A Peltier module heats and cools a sample block; this part takes up its waste heat and gives it to moving air. Datum: the middle of the seat for the module's thermal pad; x right, y rearward, mm.
- Module: 50 x 50, up to 312 W electrical. Each cycle also takes about 1,480 J out of the block.
- Four sprung M4 screws at (±46, ±35), with 6 of thread, clamp the module with 219 N each. The contact must stay flat.
- Two motors rest on foam pads, 16 x 10, at (41, −16.5) and (−41, 16.5).
- Air duct: roof 10 below the datum, 120 wide, with an opening of x ±48, y −55.5 to 65.5. M3 nuts lie at (±53, ±48). The unit is placed by a gauge, so it needs play there.
- A shelf lies 56 below the datum. Air flows along y, at most 110 m³/h.
- 1,000 a year.

Air runs in one direction, so the fins can be straight, and an extruded aluminium profile, sawn to 120 mm, gives plate and fins in one piece without a joint in the heat's path.

Fifteen fins at 6.5 mm pitch fill the duct's opening. They are 45 mm high, which leaves 1 mm to the shelf, and taper from 2 to 1.4 mm. Their faces add up to 15 x 2 x 45 x 120 = 162,000 mm². The gaps stay at least 4.5 mm wide, a tenth of their depth, so the die's tongues survive.

The plate fills the 10 mm down to the duct. Under the clamp it bows over half the module by 14,650 x 25² / (2 x 70,000 x 10,000) = 0.007 mm. The whole sink weighs 760 g and stores 680 J/K, so the block's 1,480 J warm it by about 2 K.

The seat is faced flat after sawing. The M4 threads are 7 mm deep; the M3 screws get 4 mm holes, for the gauge.

The model, in build123d:

```python
"""Heat sink."""

from build123d import *

BACK = 152
DECK_Z = 170
STEP_FRONT = -124
BUTTON_Z = 126
STATUS_X = -113
STATUS_Y = -120
STATUS_Z = 282
SHEET = 1.5
PCB = 1.6
STANDOFF = 8
WASHER = 0.5
PAN, SIDE, REAR, NOSE = 27, 150, 145, -138  # outer faces of the chassis
FLOOR = PAN + SHEET
CHEEK_Y = 25
ROCKER_PIN_Y = -133
ROCKER_HALF = 22
HOOK_X = 61
PIVOT_Y = 85
PIVOT_Z = 175
ARM = 110
LID_PAN = 176
LIP_Z = 201.5
RIB_X = 148
RIB_FRONT = -123
RIB_TOP = 304
LID_FLOOR = LID_PAN + SHEET
STRUT_Y = 45
BLOCK_Y, SINK_Z, SINK_T, SINK_FROM, SINK_TO, FINS, FIN_PITCH, FIN_H = -40, 141, 10, -55, 65, 15, 6.5, 45
DUCT_HALF = 60
THROAT = 48
BAFFLE_Y = -103.5
FAN_Z = 79
PAD = 0.2
PELTIER_T = 3.8
BASE_T = 1
BLOCK_H = 7.5
BLOCK_LOW = 2 * PAD + PELTIER_T + BASE_T
SINK_THREAD = 7
SINK_HOLE = 4
PLATE_H = 9.8
PLATEN_Z = SINK_Z + BLOCK_LOW + BLOCK_H + PLATE_H
BEAM = 60
BODY = 35
BODY_WALL = 6
BODY_H = 78
CAP_T = 3
LAMP_Z = 100
HEAD_L = 52
HEAD_W = 34
HEAD_TOP = 117
SPIGOT_D = 24
SPIGOT_L = 6
TUBE_L = 82
FILTER_PITCH = 20
CARRIER_Y = BODY + 8
CARRIER_T = 10
STEM = 12
RAIL_Z = 36
LEAD_Z = 15
STEPPER_X = 58
CAMERA_Y = 83
SHIFT = 2 * FILTER_PITCH
HOME_H = 5
BOARDS = {
    "Controller": ((0, 0), (180, 105), [(x, y) for x in (22, 110, 174) for y in (6, 99)], 3.2),
    "Optics board": ((-85, -24), (85, 24), [(x, y) for x in (-79, 79) for y in (-18, 18)] + [(0, -18)], 3.2),
    "LED board": ((-24, -24), (50, 24), [(0, -18.5), (0, 18.5)], 4.3),  # slid until its spots lie on the wells
    "Status board": ((-17, -27), (55, 17), [(-7, -21), (24, 10)], 3.2)}
REED_HOLE = 7
INLET_T = 2.5
SUPPLY_Z = 190
INLET_X = -105
INLET_Z = 80
RIGHT, LEFT, AFT, FORE, UP, DOWN = (1, 0, 0), (-1, 0, 0), (0, 1, 0), (0, -1, 0), (0, 0, 1), (0, 0, -1)
XY = Plane.XY
XZ = Plane.XZ
CUT = Mode.SUBTRACT
UNDER = (Align.CENTER, Align.CENTER, Align.MAX)


def seats(way, *points):
    """Places whose z axis points that way."""
    return [Plane(point, z_dir=way).location for point in points]


def pairs(way, *points):
    """Seats on the right, then their mirror images on the left."""
    return seats(way, *points) + seats((-way[0], *way[1:]), *[(-x, y, z) for x, y, z in points])


def four(x, y, z=0):
    return [Pos(a, b, z) for a in (x, -x) for b in (y, -y)]


def within(frames, places):
    return [frame * place for frame in frames for place in places]


THERMAL, OPTICS, PLATEN = (Pos(0, BLOCK_Y, z) for z in (SINK_Z, LID_FLOOR, PLATEN_Z))
RAIL = OPTICS * Pos(0, BODY, RAIL_Z) * Rot(-90, 0, 0)
DRIVE = OPTICS * Pos(STEPPER_X, CARRIER_Y + CARRIER_T / 2)
STEPPER = DRIVE * Pos(SHEET, 0, LEAD_Z) * Rot(0, -90, 0)
CAMERA = OPTICS * Pos(0, CAMERA_Y + SHEET, BEAM) * Rot(90, 0, 0)
HOME = OPTICS * Pos(2 - SHIFT - STEM, CARRIER_Y + CARRIER_T / 2, 0)  # sees the carrier's stem 3 mm before the stop
FAN_AT, SUPPLY = (Pos(0, REAR - SHEET, z) * Rot(90, 0, 0) for z in (FAN_Z, SUPPLY_Z))
INLET = Pos(INLET_X, REAR, INLET_Z) * Rot(-90, 0, 0)
TUBES = [OPTICS * Plane((s * (HEAD_L / 2 - SPIGOT_L), 0, LAMP_Z), FORE, (s, 0, 0)).location for s in (1, -1)]
BRACKETS, ANCHORS = ([Pos(s * x, y, FLOOR) * Rot(0, 0, 90 - s * 90) for s in (1, -1)] for x, y in ((ROCKER_HALF + 0.3, ROCKER_PIN_Y), (ARM - SHEET, STRUT_Y)))
SWITCHES = [Pos(x, CHEEK_Y + SHEET, 175) * Rot(-90, 0, 0) for x in (126, -126)]
CLAMP_POSTS = four(46, 35)
BOARD_AT = {
    "Controller": [Plane((SIDE - STANDOFF, REAR - 2.5, 45), FORE, LEFT).location],
    "Optics board": [Pos(0, -106, LID_PAN + STANDOFF)],
    "LED board": within(TUBES, [Pos(0, 0, TUBE_L + PCB) * Rot(180, 0, 0)]),
    "Status board": [Pos(STATUS_X, STATUS_Y + PCB, STATUS_Z) * Rot(90, 0, 0)]}


def board_holes(name, z, turn=0):
    return within(BOARD_AT[name], [Pos(x, y, z) * Rot(turn, 0, 0) for x, y in BOARDS[name][2]])


M3, SHORT_M3, TAPPING = "ISO7380 M3x6", "ISO7380 M3x5", "TAPPING 2.9x9.5"
SCREWS = {  # standard, and the seats of the heads
    "Plinth screw": (TAPPING, pairs(UP, (120, -110, FLOOR), (135, 105, FLOOR))),
    "Front screw": (TAPPING, pairs(AFT, *[(139, NOSE + SHEET, z) for z in (102, 140)])),
    "Base side screw": (TAPPING, pairs(LEFT, *[(SIDE - SHEET, y, z) for y in (-110, 10) for z in (60, 128)])),
    "Bracket screw": (M3, within(BRACKETS, [Pos(12, y, SHEET) for y in (-4.5, 4.5)])),
    "Anchor screw": (M3, within(ANCHORS, [Pos(7.5, y, SHEET) for y in (-11, 11)])),
    "Button screw": ("ISO7380 M3x8", seats(AFT, *[(0, STEP_FRONT + SHEET, BUTTON_Z - z) for z in (0, 30)])),
    "Baffle screw": (M3, pairs(UP, (48, BAFFLE_Y - 8, FLOOR + SHEET))),
    "Duct screw": (M3, pairs(UP, *[(DUCT_HALF + 8, y, FLOOR + SHEET) for y in (-85, 100)])),
    "Sink screw": ("ISO4762 M3x16", within([THERMAL], four(THROAT + 5, 48))),
    "Controller screw": (M3, board_holes("Controller", PCB)),
    "Panel screw": (M3, pairs(RIGHT, *[(SIDE, REAR - 11, z) for z in (39, 215)])),
    "Supply screw": (M3, within([SUPPLY * Rot(180, 0, 0)], four(105, 30, SHEET))),
    "Fan screw": ("TAPPING 4.8x13", within([FAN_AT * Rot(180, 0, 0)], four(41.25, 41.25, SHEET))),
    "Inlet screw": (M3, within([INLET], [Pos(x, 0, INLET_T) for x in (-20, 20)])),
    "Cover screw": ("ISO7380 M3x10", pairs(AFT, *[(132, BACK, z) for z in (42, 222)])),
    "Deck screw": ("ISO10642 M3x8", pairs(UP, (115, -75, DECK_Z), (133, 8, DECK_Z))),
    "Cheek screw": ("ISO7380 M3x12", within(SWITCHES, [Rot(180, 0, 0) * Pos(0, REED_HOLE, SHEET)])),
    "Pivot screw": ("ISO7380 M5x12", pairs(RIGHT, (SIDE, PIVOT_Y, PIVOT_Z))),
    "Striker screw": ("ISO4017 M3x6", pairs(FORE, (HOOK_X, NOSE - SHEET, 187))),  # a spanner reaches them from under the open lid
    "Shroud screw": ("ISO7380 M3x10", within([OPTICS * Rot(180, 0, 0)], four(20, BODY - BODY_WALL / 2, SHEET + 2))),
    "Cap screw": ("ISO7380 M3x8", within([OPTICS], four(20, BODY - BODY_WALL / 2, BODY_H + CAP_T))),
    "Head screw": ("ISO7380 M3x10", within([OPTICS * Rot(180, 0, 0)], four(HEAD_L / 2 - 4, HEAD_W / 2 - 4, -BODY_H))),
    "Splitter screw": ("ISO7380 M3x8", within([OPTICS], pairs(UP, (12, 22.5, BODY_H + CAP_T)))),
    "Wedge screw": ("ISO7380 M3x10", within([OPTICS], pairs(UP, (6, 0, HEAD_TOP)))),
    "Tube screw": ("ISO4026 M3x5", within([OPTICS], pairs(UP, ((HEAD_L - SPIGOT_L) / 2, 0, LAMP_Z + SPIGOT_D / 2 + 4.98)))),
    "LED screw": ("ISO7380 M3x8", board_holes("LED board", -WASHER, 180)),
    "Rail screw": ("ISO4762 M2x6", within([RAIL], [Pos(x, 0, 2.5) for x in (-22.5, 22.5)])),
    "Carrier screw": ("ISO4762 M2x12", within([RAIL], four(4, 6, CARRIER_Y + CARRIER_T - BODY))),
    "Stepper screw": ("ISO4762 M2x4", within([STEPPER], four(8, 8, SHEET))),
    "Drive screw": (SHORT_M3, within([DRIVE], [Pos(11, y, SHEET) for y in (-16, 16)])),
    "Home screw": ("ISO7380 M3x8", [HOME * Pos(0, 0, HOME_H)]),
    "Camera screw": (M3, within([CAMERA], four(17, 17, SHEET))),
    "Stand screw": (SHORT_M3, within([OPTICS], pairs(UP, (29, CAMERA_Y + 14, SHEET)))),
    "Optics board screw": (M3, board_holes("Optics board", PCB)),
    "Status screw": ("TAPPING 2.9x13", board_holes("Status board", 0, 180)),
    "Lid top screw": (TAPPING, pairs(DOWN, *[(138, y, RIB_TOP - SHEET) for y in (-85, -35)])),
    "Lid front screw": (TAPPING, pairs(AFT, *[(138, RIB_FRONT + SHEET, z) for z in (218, 285)])),
    "Lid side screw": (TAPPING, pairs(LEFT, *[(RIB_X - SHEET, y, z) for y in (-105, -35) for z in (215, 285)])),
    "Hood screw": (M3, pairs(DOWN, *[(137, y, LIP_Z - SHEET) for y in (-108, -55)]))}


def under(*names, frame=Location()):
    """The seats of these screws, as seen from a piece that stands at frame."""
    return [frame.inverse() * seat for name in names for seat in SCREWS[name][1]]


def pad(sketch, plane, start, end, taper=0, mode=Mode.ADD):
    """Extrudes a sketch on one of the three main planes, from start to end along the third axis."""
    axis = Vector(*map(abs, plane.z_dir))
    solid = extrude([f if f.normal_at().Z > 0 else -f for f in sketch.faces()], abs(end - start), taper=taper, mode=Mode.PRIVATE)
    if (end - start) * axis.dot(plane.z_dir) < 0:
        solid = solid.mirror(XY)
    return add(Pos(axis * start) * plane.location * solid, mode=mode)


def prism(plane, start, end, *corners, r=0, taper=0, mode=Mode.ADD):
    """Extrudes a polygon, or the rectangle between two corners; r rounds it."""
    if len(corners) == 2:
        (a, b), (c, d) = corners
        corners = (a, b), (c, b), (c, d), (a, d)
    with BuildSketch() as outline:
        Polygon(*corners, align=None)
        if r:
            fillet(outline.vertices(), r)
    return pad(outline.sketch, plane, start, end, taper, mode)


def both(*half):
    """A symmetric outline from its right half."""
    return [*half, *[(-x, y) for x, y in reversed(half)]]


def holes(places, d, depth=8):
    with Locations(*places):
        Cylinder(d / 2, depth, align=UNDER, mode=CUT)


def tapped(places, depth, start=0, d=3):
    """Blind M3 or M4 holes that begin start under their seats."""
    holes(places, d, start + depth)
    holes(places, {3: 2.5, 4: 3.3}[d], start + depth + 1.5)


FIN = both((-1, -SINK_T), (-0.7, -SINK_T - FIN_H))
SINK_SECTION = both((DUCT_HALF, -SINK_T), (DUCT_HALF, 0)) + [((i - FINS // 2) * FIN_PITCH + x, z) for i in range(FINS) for x, z in FIN]

with BuildPart() as sink:
    prism(XZ, SINK_FROM, SINK_TO, *SINK_SECTION)
    holes(under("Sink screw", frame=THERMAL), SINK_HOLE, SINK_T)  # wide for M3: leaves play while a gauge places the unit
    tapped(CLAMP_POSTS, SINK_THREAD, d=4)

result = sink.part
```
